This is the fixed half of a steering and parking brake inside an oil-filled gearbox. A hardened steel cone with a taper of 1:2.5 on diameter slides outward along a shaft and wedges into it.

Datum: the inner face of the gearbox wall, measuring inward. The cone is 10 mm long, 97.2 mm across its small end and 101.2 mm across the other. At rest the small end stands 21 mm from the wall; it must grip after 8 mm of travel, with room for wear. The fork that pushes the cone then stands 23 mm from the wall.

The wall has a 47 mm bore with a ball bearing 2 mm inside it. The 25 mm shaft passes through. Three M6 screws come through the wall from outside on a 62 mm circle.

Parking asks 40 N m of each brake. We build 600 a year.

A hardened cone wants a softer partner that runs well in oil, so I choose cast iron, turned from continuously cast bar. The ring is simple enough that a pattern would save nothing.

The bore tapers from 100 mm at the mouth to 94.8 mm over 13 mm, the same 1:2.5 as the cone. When new, the cone grips over 7 mm of length and still has 6 mm to the floor. The mouth stands 20 mm from the wall, which leaves the fork 3 mm to follow the wear.

At a mean radius of 49 mm and a friction of 0.08, 40 N m needs about 2 kN of push. Friction in oil has to be tested.

A 46.9 mm spigot, 1.5 mm long, centres the cup in the bearing bore and stops 0.5 mm short of the bearing. The 7 mm floor takes the three M6 threads, and its 36 mm hole clears the shaft. Outside, 112 mm leaves 6 mm of wall at the mouth.

A cup with an unbroken side gives its oil no way out. The bearing bore is closed outside to keep the oil in, so the cone shuts off a pocket of about 6900 mm² around the shaft. There 0.3 N/mm² of oil pressure carries the whole 2 kN, and the brake grips only as the oil creeps out. So I drill four 3 mm holes radially through the side, 9 mm from the wall, where they stay open as the cone follows the wear: after all 3 mm of it, the cone's small end stands 10 mm from the wall and covers only the last 0.5 mm of each hole.

The part in CadQuery (millimetres):

```python
"""Brake cup."""

import cadquery as cq

EDGE = 0.5

# the (radius, z) half section, its square outer corners chamfered
BRAKE_CUP = [
    (46.9 / 2 - EDGE, -1.5),
    (46.9 / 2, -1.5 + EDGE),
    (46.9 / 2, 0),
    (112 / 2 - EDGE, 0),
    (112 / 2, EDGE),
    (112 / 2, 20 - EDGE),
    (112 / 2 - EDGE, 20),
    (100 / 2, 20),  # cone 1 : 2.5
    (94.8 / 2, 7),
    (36 / 2 + EDGE, 7),
    (36 / 2, 7 - EDGE),
    (36 / 2, -1.5 + EDGE),
    (36 / 2 + EDGE, -1.5),
]

cup = cq.Workplane("XZ").polyline(BRAKE_CUP).close().revolve(360, (0, 0), (0, 1))

small_cap_bolts = cq.Workplane("XY").polarArray(62 / 2, 0, 360, 3).circle(6 / 2).extrude(7)
cup = cup.cut(small_cap_bolts)

# let out the oil ahead of the cone
oil_hole = cq.Workplane("YZ", origin=(114 / 2 - 11, 0, 9)).circle(3 / 2).extrude(11)
for angle in (45, 135, 225, 315):
    cup = cup.cut(oil_hole.rotate((0, 0, 0), (0, 0, 1), angle))

result = cup
```
